Staff look at cell cultures through an inner door that keeps the incubator's atmosphere in. Design its pane. It is hinged on the left and latched on the right.

Positions are (across, up) in mm from the middle of the chamber opening, seen from the front.
- A seal lip touches the back of the pane along a rectangle 658 x 715 mm, with corners of about 38 mm.
- Hinge clamps pass 8 mm nylon bushes at (-304, ±212) and (-304, ±252).
- The knob's hub has a 39.5 mm neck at (278, 15), and turns.
- Push-in buffers with 6 mm stems sit at (300, -320) and (255, 71).
- Hinge and latch leave 335 mm on each side of the middle. The outer door's seal leaves 380 mm above and below.
- Chamber pressure of 1 mbar pushes with 47 N. The pane must break safely if struck.
- It is wiped with 70% ethanol.
- 2,000 a year. The shop cuts, drills and grinds glass, but has no toughening furnace.

A pane at hand height that may be struck has to break into blunt crumbs, so it is toughened soda-lime glass. Toughened glass can't be cut or drilled afterwards. The shop therefore cuts the outline, drills the holes and grinds the edges first, then sends the pane out for heating and quenching.

It measures 668 x 726 mm. That covers the seal's line with 5 mm to spare at each edge, and leaves 1 mm to the hinges. Corners of 25 mm still lie outside the seal. At 5 mm thick it weighs 0.48 m² x 5 mm x 2.5 kg/L = 6 kg.

Holes are where toughened glass cracks. Each of the seven is wider than the pane is thick, the smallest being 6 mm. Each also keeps more than 20 mm, four thicknesses, from any edge or other hole. The hinge holes are 8.5 mm round their 8 mm bushes, so no metal touches the glass there. The hub's hole is 40 mm, which lets the neck turn freely.

CAD program (OpenSCAD, mm):

```openscad
// Glass. Toughened safety glass: each hole is wider than the pane is thick, and four thicknesses or more from its edge.

$fn = 96;

CHAMBER_Z = 500;
GLASS_X = 334;
GLASS_H = 726;
GLASS_T = 5;
GLASS_R = 25;
GLASS_HINGE_Z = [CHAMBER_Z - 232, CHAMBER_Z + 232];
CLAMP_X = -304;
CLAMP_Z = 20;
BUSH_D = 8;
KNOB_X = 278;
KNOB_Z = 515;
KNOB_HOLE = 40;
CAM_W = 32;
BUFFER_D = 14;
BUFFER_STEM = 6;
BUFFERS = [[300, 180], [KNOB_X - (CAM_W + BUFFER_D) / 2, KNOB_Z + 56]];  // one meets the outer door, one stops the opened knob
SIDES = [-1, 1];

GLASS_HOLES = [
    [KNOB_X, KNOB_Z - CHAMBER_Z, KNOB_HOLE],
    for (b = BUFFERS) [b[0], b[1] - CHAMBER_Z, BUFFER_STEM],
    for (z = GLASS_HINGE_Z, s = SIDES) [CLAMP_X, z + s * CLAMP_Z - CHAMBER_Z, BUSH_D + 0.5]
];

module rounded_rectangle(x, y, r) {
    offset(r = r)
        square([x - 2 * r, y - 2 * r], center = true);
}

linear_extrude(height = GLASS_T)
    difference() {
        rounded_rectangle(2 * GLASS_X, GLASS_H, GLASS_R);
        for (h = GLASS_HOLES)
            translate([h[0], h[1]])
                circle(d = h[2]);
    }
```
